- Job: the plain bearing on which a track wheel of a pool robot turns, and what keeps the wheel on.
- Datum: the flat end of the fixed stub; outward is positive.
- Stub: four vanes, 20.6 mm across at the chassis wall (-34.2 mm) and 20.0 mm near the end. A 3.2 mm pilot on its axis takes a 4 mm screw.
- A socket ring round the stub's foot ends at -22.3 mm; its bore is 25.3 mm at the wall and 25.6 mm at the mouth.
- Wheel: polypropylene, from -22 to +5 mm. Its bore widens outward from 25.8 to 26.3 mm, at 0.55 degrees a side.
- Load: 120 N radial at 28 rpm, in chlorinated water with some grit, never greased.
- The wheel may float up to 1 mm along its axis.
- 240,000 a year.

A sleeve that runs wet and ungreased against polypropylene suits acetal. The pressure is only 120 / (26 x 27) = 0.17 MPa, at 0.04 m/s. I mould it, and let the journal follow the taper of the wheel's bore, 0.15 mm smaller all round. The taper is also the draft, so the mould can part under the flange and the journal carries no seam.

The sleeve slips over the vanes and its foot enters the socket ring, so both ends are held sideways. A 2.5 mm web across the bore lands on the stub's end, and the screw passes it by a 4.4 mm hole. The foot stops 2 mm short of the wall, so that only the web sets the position. A 32 mm flange stands 0.3 mm outside the wheel's face and keeps the wheel on. The wall is about 2 mm at the foot.

The part in FreeCAD (millimetres):

```python
"""Axle sleeve. z runs outward along its axis; the stub's flat end, the brief's datum, lies at z = 23 (STUB_END)."""

import math
import FreeCAD as App
import Part
from FreeCAD import Vector

WALL = 2.5  # usual wall of the mouldings
CLEAR = 4.4
TRACK_X = 160
WHEEL_OUT = 28
JOURNAL = 26
STUB_END = 23
SIDE_X = 148.8


def lean(depth, draft):
    return depth * math.tan(math.radians(draft))


def turned(profile):
    """A profile of (radius, height) revolved about the Z axis."""
    points = [Vector(r, 0, z) for r, z in profile]
    section = Part.Face(Part.makePolygon(points + points[:1]))
    return section.revolve(Vector(0, 0, 0), Vector(0, 0, 1), 360)


def journal(z):
    """The radius of a wheel's journal, which has draft."""
    return JOURNAL / 2 - lean(WHEEL_OUT - z, 0.55)


foot, end = SIDE_X + 2 - TRACK_X, WHEEL_OUT + 0.3
sleeve = turned([(10.6, foot), (journal(foot) - 0.7, foot), (journal(foot), foot + 0.7), (journal(end), end), (16, end), (16, end + WALL), (10.5, end + WALL), (10.3, STUB_END + WALL),
                 (CLEAR / 2, STUB_END + WALL), (CLEAR / 2, STUB_END), (10.2, STUB_END)])

result = sleeve
Part.show(result)
```
